An inductive switch under a gripper jaw must see steel at one end of the jaw's 10 mm travel and nothing at the other. The cam is that target, set by hand along the jaw.

Datum: axis of the cam's pocket, which runs along the travel.
- Pocket: 8 mm bore, 22 mm deep, open at the jaw's outer end.
- A 6.5 mm wide slot runs through the bore, open below and ending 4.2 mm above the axis.
- Switch: M8, flush, face 4.1 mm below the axis, senses 1.5 mm. The guide floor lies 3.5 mm below the axis and must not be touched.
- An M3 set screw from the side, 7.35 mm from the jaw's end, locks the cam.
- It must not turn, and must work facing either way along the pocket.
- 1,600 a year; dry, greasy surroundings.

The switch needs steel, and the cam carries almost no load, so free-cutting 11SMnPb30 will do. It is turned as a pin, its head is milled, and it is blackened.

The shank is 7.9 mm round and slides in the bore for setting. The square head, 5 mm long and 6.4 mm wide, runs in the 6.5 mm slot and keeps the cam from turning.

The head reaches 3.1 mm below the axis, which puts it 1.0 mm from the switch and 0.4 mm above the floor. Behind it the shank is cut flat at 1.6 mm below the axis. That belly passes at 2.5 mm, out of range, so only the head is sensed.

The 14 mm length leaves 9 mm of shank for the set screw. A 2 mm hole runs through the cam.

CAD program (FreeCAD, mm):

```python
"""Switch cam. Z is the pocket's axis, starting at the head's end face; +X is down, toward the switch."""

import FreeCAD as App
import Part
from FreeCAD import Vector

SMALL_EDGE = 0.3
CAM_Z = 3.5
CAM_SLOT = 6.5
CAM_SLOT_Z = 7.7
CAM_D, CAM_LENGTH, CAM_HOLE = 7.9, 14, 2
CAM_HEAD, CAM_HEAD_WIDTH, CAM_HEAD_RISE = 5, CAM_SLOT - 0.1, CAM_SLOT_Z - CAM_Z - 0.1
CAM_HEAD_DROP, CAM_BELLY_DROP = 3.1, 1.6  # 1 and 2.5 from the face of a flush switch that senses 1.5

cam = Part.makeCylinder(CAM_D / 2, CAM_LENGTH - CAM_HEAD, Vector(0, 0, CAM_HEAD))
cam = cam.makeChamfer(SMALL_EDGE, [e for e in cam.Edges if e.CenterOfMass.z > CAM_LENGTH - 0.01])
cam = cam.cut(Part.makeBox(CAM_D, CAM_D, CAM_LENGTH, Vector(CAM_BELLY_DROP, -CAM_D / 2, CAM_HEAD)))
head = Part.makeBox(
    CAM_HEAD_RISE + CAM_HEAD_DROP, CAM_HEAD_WIDTH, CAM_HEAD, Vector(-CAM_HEAD_RISE, -CAM_HEAD_WIDTH / 2, 0)
)
cam = cam.fuse(head).removeSplitter()
cam = cam.makeChamfer(SMALL_EDGE, [e for e in cam.Edges if e.CenterOfMass.z < 0.01])
cam = cam.cut(Part.makeCylinder(CAM_HOLE / 2, CAM_LENGTH + 2, Vector(0, 0, -1)))

result = cam
Part.show(result)
```
